Design the front half of a baby nail clipper's handle. Y is measured from the handle's round end, Z forward from the joint plane.

- Rear half, ABS: half widths 9.3 mm at Y 5, 12.9 at 12, 14.2 at 21, 12.3 at 31, 9 at 40 and 5.3 at 53. Its weld tongue, 0.5 mm wide and 0.4 high plus a 0.3 mm melting ridge, runs 0.95 mm inside the rim and across at Y 36. Its 2.4 mm peg at Y 45.3 reaches Z 2.1.
- Steel tail: 9 mm wide, 1.2 thick, from Y 37. Ahead of Y 50 it climbs 0.074 mm per mm and bends.
- Rivet head: 3.5 mm across, 1.2 high, at Y 41.
- Folded lever: 8 mm wide, tip at Y 48.5, underside at Z 3.2. It mustn't swing sideways, and a fingernail must reach the end of its tip.
- A sheltered place for a 10 mm printed logo.
- Rinsed often; 200,000 a year.

The rear half is ABS and joins by welding, so this half is ABS too, injection moulded. It repeats the rear half's outline, crowned to 6 mm, with a 2.5 mm wall round the hollow bulb. A groove 0.8 mm wide and 0.4 mm deep takes the tongue, and the ridge melts into its floor.

The lever's tip lies in a recess 9 mm wide with its floor at Z 3.2. That leaves 0.5 mm on each side, so the walls stop the lever from swinging. The recess starts at Y 45.2, which gives a fingernail 3.3 mm beyond the tip. Its walls lean 10 degrees for the tool.

The logo gets an oval dimple with its floor about 1.8 mm under the crown. The hollow's roof dips behind it, so the wall there is 2.5 mm at the middle and thins to about 2.2 mm toward the dimple's ends. The tail's bed has 0.1 mm of play with crush ribs, and opens to 1.8 mm at the mouth. Thin places are the 1 mm left over the peg's socket, about 0.6 mm beside the bed at the neck's mouth, and 0.4 to 0.6 mm beside the groove.

The part in FreeCAD (millimetres):

```python
"""Front shell."""

from math import radians, tan
import FreeCAD as App
import Part
from FreeCAD import Vector

JAW_W = 9
JAW_T, HEAD_Z = 1.2, 3.2  # the steel tail's thickness, and the folded lever's underside
HEEL_Y = 50
TAIL_Y = 37
RIVET_Y = 41
PEG_Y = 45.3
RIVET_HEAD_D = 3.5
RIVET_HEAD_H = 1.2
LEVER_L = 34.5
OUTSIDE = [(0, 0.8, 0.5, 0.4), (0.4, 3, 1.8, 0.4), (1.4, 5.3, 3, 0.4), (3, 7.5, 4, 0.4), (5, 9.3, 4.7, 0.4), (8, 11.2, 5.3, 0.4),
           (12, 12.9, 5.7, 0.4), (16, 13.8, 5.9, 0.4), (21, 14.2, 6, 0.4), (26, 13.7, 5.8, 0.4), (31, 12.3, 5.4, 0.4),
           (35, 10.8, 5, 0.5), (40, 9, 4.7, 0.7), (45, 7.4, 4.6, 0.9), (49, 6.3, 4.5, 1), (53, 5.3, 4.4, 1), (57, 4.3, 4.2, 1)]
INSIDE = [(2.5, 1, 0.4, 0.3), (3.5, 4.2, 1.4, 0.3), (5, 6.1, 2.1, 0.3), (8, 8.3, 2.8, 0.3), (12, 10.3, 3.2, 0.3),
          (16, 11.3, 3.4, 0.3), (21, 11.7, 3.5, 0.3), (26, 11.2, 3.3, 0.3), (31, 9.7, 2.8, 0.3), (35, 8.2, 2, 0.4)]
NECK_Y, RECESS_Y, RECESS_W, RECESS_R, RECESS_DRAFT = 53.2, 45.2, 9, 0.3, 10
DIMPLE_Y, DIMPLE_Z, DIMPLE_AXES, DIMPLE_R = 19.2, 6.4, (7.8, 10, 2.2), 2.5
WALL = 2.5
WALL_R = 1
DRAFT = 2
PLAY, MOUTH_Y, MOUTH_H = 0.1, 49, 1.8  # round tails and rivet, and room for the leaves to bend
CRUSH_YS, CRUSH_R, CRUSH = (38.5, 48.4), 0.5, 0.07  # crush ribs, drawn as moulded, reaching into the tails
SOCKET_D = 2.5
SOCKET_H = 2.2
TONGUE_W, TONGUE_H, GROOVE_W, SEAM_IN = 0.5, 0.4, 0.8, 0.95  # ultrasonic weld joint, and how far inside the rim it runs
SLOT_W = JAW_W + 2 * PLAY


def crown(sections):
    """Half a teardrop, from its rim up, with draft."""
    wires = []
    for y, w, h, full in sections:
        top, lean = h * 16 / 15, w - h * tan(radians(DRAFT))  # the arch peaks at about h
        arch = [(w, 0), (lean, top), (full * w, top), (-full * w, top), (-lean, top), (-w, 0)]
        curve = Part.BezierCurve()
        curve.setPoles([Vector(x, y, z) for x, z in arch])
        base = Part.LineSegment(Vector(-w, y, 0), Vector(w, y, 0))
        wires.append(Part.Wire([curve.toShape(), base.toShape()]))
    return Part.makeLoft(wires, True, False, False, 8)


def dimple(wall=0):
    """The oval dish in the handle's face, or its back one wall further in."""
    a, b, c = (axis + wall for axis in DIMPLE_AXES)
    stretch = App.Matrix(a, 0, 0, 0, 0, b, 0, DIMPLE_Y, 0, 0, c, DIMPLE_Z, 0, 0, 0, 1)
    ball = Part.makeSphere(1)
    ball.rotate(Vector(0, 0, 0), Vector(1, 1, 1), 120)  # poles along X, seam clear of the shell
    return ball.transformGeometry(stretch)


def tail_slot():
    """Blind bed of the riveted tails, which opens out round the leaves. Two rings of crush ribs grip them and shut out dirt."""
    end, bed = TAIL_Y - PLAY, JAW_T + PLAY
    outline = [(end, 0), (NECK_Y, 0), (NECK_Y, MOUTH_H), (HEEL_Y, MOUTH_H), (MOUTH_Y, bed), (end, bed), (end, 0)]
    side = Part.Face(Part.makePolygon([Vector(-SLOT_W / 2, y, z) for y, z in outline]))
    slot = side.extrude(Vector(SLOT_W, 0, 0))
    x = JAW_W / 2 + CRUSH_R - CRUSH
    for y in CRUSH_YS:
        rib = Part.makeCone(CRUSH_R - CRUSH, CRUSH_R + CRUSH, 2 * JAW_T, Vector(x, y, 0))
        slot = slot.cut(rib).cut(rib.mirror(Vector(0, 0, 0), Vector(1, 0, 0)))
        slot = slot.cut(
            Part.makeCylinder(CRUSH_R, 2 * JAW_W, Vector(-JAW_W, y, JAW_T + CRUSH_R - CRUSH), Vector(1, 0, 0))
        )
    # Pocket for the rivet's head
    pocket = Part.makeCylinder(RIVET_HEAD_D / 2 + 2 * PLAY, bed + RIVET_HEAD_H + PLAY, Vector(0, RIVET_Y, 0))
    top = max(pocket.Edges, key=lambda edge: edge.CenterOfMass.z)
    return slot.fuse(pocket.makeFillet(WALL_R, [top])).removeSplitter()


def seam():
    """A groove run round the shells' rim and along the cross wall, so that the weld seals the bulb."""
    side = [(w, y) for y, w, *_ in OUTSIDE if 0 < y <= MOUTH_Y]
    points = [(-w, y) for w, y in side[::-1]] + [(0, 0)] + side
    curve = Part.BSplineCurve()
    curve.interpolate([Vector(x, y, 0) for x, y in points])
    rim = curve.toShape()
    start, along = rim.valueAt(rim.FirstParameter), rim.tangentAt(rim.FirstParameter)
    outward = along.cross(Vector(0, 0, 1))
    middle = start - outward * SEAM_IN
    half, up = outward * (GROOVE_W / 2), Vector(0, 0, 2 * TONGUE_H)
    profile = Part.makePolygon([
        middle - half - up, middle + half - up, middle + half + up, middle - half + up, middle - half - up
    ])
    bead = Part.Wire([rim]).makePipeShell([profile], True, False)
    y = (INSIDE[-1][0] + TAIL_Y - PLAY) / 2
    x = OUTSIDE[11][1] - SEAM_IN - TONGUE_W  # ends within the rim's groove
    across = Part.makeBox(2 * x, GROOVE_W, 6 * TONGUE_H, Vector(-x, y - GROOVE_W / 2, -3 * TONGUE_H))
    # Both run tall, and one slab trims them to a single flat floor
    slab = Part.makeBox(40, 70, 2 * TONGUE_H, Vector(-20, -10, -TONGUE_H))
    return bead.fuse(across).common(slab)


def hollow():
    """The sealed room in the bulb."""
    room = crown(INSIDE)
    end = max(room.Faces, key=lambda face: face.CenterOfMass.y)
    arch = max(end.Edges, key=lambda edge: edge.CenterOfMass.z)
    return room.makeFillet(WALL_R, [arch])


front = crown(OUTSIDE).cut(dimple())
around_dimple = App.BoundBox(-10, 5, 1, 10, 35, 7)
front = front.makeFillet(DIMPLE_R, [edge for edge in front.Edges if around_dimple.isInside(edge.CenterOfMass)])

# Recess for the lever's tip and a fingernail, with a rounded rim
x = RECESS_W / 2 - RECESS_R
y1, y2 = RECESS_Y + RECESS_R, RECESS_Y + LEVER_L - RECESS_R
core = Part.makePolygon([
    Vector(-x, y1, HEAD_Z), Vector(x, y1, HEAD_Z), Vector(x, y2, HEAD_Z), Vector(-x, y2, HEAD_Z), Vector(-x, y1, HEAD_Z)
])
floor = core.makeOffset2D(RECESS_R)
mouth = core.makeOffset2D(RECESS_R + HEAD_Z * tan(radians(RECESS_DRAFT)))
mouth.translate(Vector(0, 0, HEAD_Z))
recess = Part.makeLoft([floor, mouth], True, True)
front = front.cut(recess)
tip = Vector(0, RECESS_Y, 4.6)
rim_edge = min(front.Edges, key=lambda edge: (edge.CenterOfMass - tip).Length)
front = front.makeFillet(RECESS_R, [rim_edge])

beyond_neck = Part.makeBox(40, 10, 40, Vector(-20, NECK_Y, -20))
socket = Part.makeCylinder(SOCKET_D / 2, SOCKET_H, Vector(0, PEG_Y, 0))
front = (
    front.cut(beyond_neck)
    .cut(hollow().cut(dimple(WALL)))
    .cut(tail_slot())
    .cut(socket)
    .cut(seam())
)

result = front
Part.show(result)
```
